Output shaft of a robot's upper-arm twist; it carries the elbow. Four a year.
- Datum: the elbow block's face, z = 0, z toward the shoulder.
- Elbow block: face 56 x 60, M4 threads at (±21, ±12), 3 mm dowels at (±21, 3) standing 3.5 proud.
- Bearings: two angular-contact, 25 x 37 x 7, at z = 7 to 14 and 19 to 26. A washer preloads the second one and seats on the shaft at z = 25.5.
- Reducer cup: bore 11, from z = 28 to 31, six M4 screws on a 17 circle.
- Fixed housing: face at z = 7, 70 across.
- A 4 mm stop pin stands toward the housing at (0, 24).
- A sensor reads a foil half ring, 4.6 wide, at radius 31 on the side toward the housing.
- Loads: 8 N m bending, 10 N m peak torque, about 420 N on the pin.

Bending is greatest at the first bearing, where the shaft is solid: 8 N m on a 25 mm section is about 5 MPa. Aluminium is ample, and I take 7075-T6 for its threads. Flange and shaft are one turned piece, so the bearing seats run true to the elbow's face.

The first seat is 25.01, a press fit. The second is 24.99, so that its ring can slide and take the preload. A 28 mm shoulder, 1 high, touches only the inner ring and keeps the flange 1 mm off the housing.

At 88 across the flange covers the block's corners, which lie on an 82 circle. At 6 thick it sinks M4 countersunk heads on the bearing side. Those heads end at radius 28.7, just where the foil begins. The pin's hole is 3.98, a press fit, and the dowel holes have 0.05 of play.

CAD program (build123d, mm):

```python
"""Elbow flange shaft. z = 0 is the seat of the reducer's circular spline, 46.5 above the elbow block's face; z points toward the shoulder."""

import math
from collections import namedtuple
from build123d import *

PITCH = {1.6: 0.35, 2: 0.4, 2.5: 0.45, 3: 0.5, 4: 0.7, 5: 0.8, 6: 1, 8: 1.25, 12: 1.75}
CLEAR = {1.6: 1.8, 2: 2.4, 2.5: 2.9, 3: 3.4, 4: 4.5, 5: 5.5, 6: 6.6, 8: 9, 12: 12.5}
SINK = 2.24  # head of an ISO 10642 screw, in diameters
LEAD = 0.4  # lead-in chamfer
TIGHT, PRESS = 0.01, 0.02  # interference of bearing rings, and of pins
SNUG = 0.01  # play of a reducer's pilot, and of a bearing ring that slides
FACE_PIN, FACE_PIN_OFF = (3, 8, 3.5), 3  # two dowels between links (diameter, length, proud); they stand off the middle, so that they fit one way
Gear = namedtuple("Gear", "size od w pcd m screws pd boss boss_t bore boss_pcd boss_m cup proud hub shaft set_m torque grams")
GEAR14 = Gear(14, 50, 6, 44, 3, 6, 35.56, 23, 3, 11, 17, 4, 18.5, 4, 14.6, 6, 3, (5.4, 6.9, 18), (45, 18, 27))
Motor = namedtuple("Motor", "name d can encoder boss shaft out m pcd holes rating grams")
MEDIUM = Motor("Medium", 32, 46, 4, 13, 5, 12.5, 3, 22, (90, 270), "24 V, 90 W, 0.07 N m, 12000 rpm", 210)
Bearing = namedtuple("Bearing", "name d od w rim_d rim_t", defaults=(0, 0))
B7805 = Bearing("7805", 25, 37, 7)
MF126 = Bearing("MF126", 6, 12, 4, 13.6, 0.8)
PAIR = 2 * MF126.w
Stage = namedtuple("Stage", "name pitch width small large teeth motor bearing span", defaults=(MF126, PAIR))
TWIST_BELT = Stage("Twist", 2, 6, 16, 32, 42, MEDIUM)
WASHER_T, WASHER_STEP = 2, 0.5  # preload washer
Roll = namedtuple("Roll", "name gear stage bearing span")
TWIST_JOINT = Roll("Twist", GEAR14, TWIST_BELT, B7805, 5)
ELBOW_FLANGE, ELBOW_FLANGE_T, ELBOW_FLANGE_SCREWS = 88, 6, (21, 12)
DOWEL_PLAY = 0.05  # the dowels are pressed into the block, and have this play in the flange
TurnStop = namedtuple("TurnStop", "pin r width pin_at dog_at arc swing", defaults=(8, 184))
TURN_STOPS = {"Pitch": TurnStop((5, 10, 4.5), 29.5, 6, 180, 0), "Twist": TurnStop((4, 10, 4), 24, 5, 90, 0), "Roll": TurnStop((3, 8, 4), 18.5, 4, 90, 90, 15)}
CENTRE = [(0, 0)]
LOW = (Align.CENTER, Align.CENTER, Align.MIN)


def ring(pcd, angles):
    return [(pcd / 2 * math.cos(math.radians(a)), pcd / 2 * math.sin(math.radians(a))) for a in angles]


def six(pcd, first=0):
    return ring(pcd, range(first, first + 360, 60))


def four(x, y):
    return sorted({(i * x, j * y) for i in (-1, 1) for j in (-1, 1)})


def stud(d, z0, z1, spots=CENTRE, plane=Plane.XY, mode=Mode.ADD):
    with Locations(*[plane.location * Pos(x, y, min(z0, z1)) for x, y in spots]):
        Cylinder(d / 2, abs(z1 - z0), align=LOW, mode=mode)


def drill(d, z0, z1, spots=CENTRE, plane=Plane.XY):
    stud(d, z0, z1, spots, plane, Mode.SUBTRACT)


def tap(m, z, depth, spots=CENTRE, plane=Plane.XY):
    """A blind thread from z, and its core hole two pitches further."""
    drill(m, z, z + depth, spots, plane)
    drill(m - PITCH[m], z + depth, z + depth + math.copysign(2 * PITCH[m], depth), spots, plane)


def countersink(m, z, depth, spots=CENTRE, plane=Plane.XY, sunk=0):
    """sunk: how far the head lies under the face at z."""
    drill(CLEAR[m], z, z + depth, spots, plane)
    with Locations(*[plane.location * Pos(x, y, z) * Rot(180 * (depth < 0), 0, 0) for x, y in spots]):
        Cone(SINK * m / 2 + sunk, m / 2, (SINK - 1) * m / 2 + sunk, align=LOW, mode=Mode.SUBTRACT)


def turned(*corners, mode=Mode.ADD, plane=Plane.XY):
    """Revolves corners (diameter, z) about Z; a third size chamfers that corner."""
    points, outline = [Vector(c[0] / 2, c[1]) for c in corners], []
    for k, (c, p) in enumerate(zip(corners, points)):
        outline += [p + (q - p).normalized() * c[2] for q in (points[k - 1], points[(k + 1) % len(points)])] if len(c) > 2 else [p]
    with BuildSketch(Plane(plane.origin, x_dir=plane.x_dir, z_dir=-plane.y_dir)) as section:
        Polygon(*[(p.X, p.Y) for p in outline], align=None)
    revolve(section.sketch, Axis(plane.origin, plane.z_dir), mode=mode)


def face_pins(screws):
    """The dowels between the four screws of a plug or flange."""
    return [(-screws[0], FACE_PIN_OFF), (screws[0], FACE_PIN_OFF)]


def shoulder_d(b):
    """A shaft's shoulder that touches the inner ring only."""
    return round(b.d + (b.od - b.d) / 4, 1)


def thread_depth(m):
    return {2: 5.5, 2.5: 8, 3: 8.5, 4: 9, 5: 10.5}[m]


def nose_z(joint):
    """The outer face of the output bearings, below the circular spline's seat."""
    return -joint.gear.cup - WASHER_T - 2 * joint.bearing.w - joint.span


def shaft_face(g):
    return -g.cup - WASHER_T - WASHER_STEP


def shaft_end(joint):
    """An output shaft from its pilot in the flexspline to the shoulder. Only the outer bearing is pressed on; the inner one slides, to take its preload."""
    g, b, nose, end = joint.gear, joint.bearing, nose_z(joint), shaft_face(joint.gear)
    pilot = -g.cup + g.boss_t - 0.5
    return [(0, pilot), (g.bore - SNUG, pilot, LEAD), (g.bore - SNUG, end), (b.d - SNUG, end, LEAD), (b.d - SNUG, nose + b.w + 1), (b.d + TIGHT, nose + b.w), (b.d + TIGHT, nose), (shoulder_d(b), nose)]


def flexspline_taps(g, z):
    tap(g.boss_m, z, -thread_depth(g.boss_m), six(g.boss_pcd))


joint = TWIST_JOINT
d = ELBOW_FLANGE
t = ELBOW_FLANGE_T
m = 4
screws = ELBOW_FLANGE_SCREWS

back, stop = nose_z(joint) - 1, TURN_STOPS[joint.name]
with BuildPart() as shaft:
    turned(*shaft_end(joint), (shoulder_d(joint.bearing), back), (d, back, min(1, t / 6)), (d, back - t, LEAD), (0, back - t))
    flexspline_taps(joint.gear, shaft_face(joint.gear))
    countersink(m, back, -t, four(*screws))
    drill(FACE_PIN[0] + DOWEL_PLAY, back - t, back, face_pins(screws))
    drill(stop.pin[0] - PRESS, back - t, back, ring(2 * stop.r, [stop.pin_at]))

result = shaft.part
```
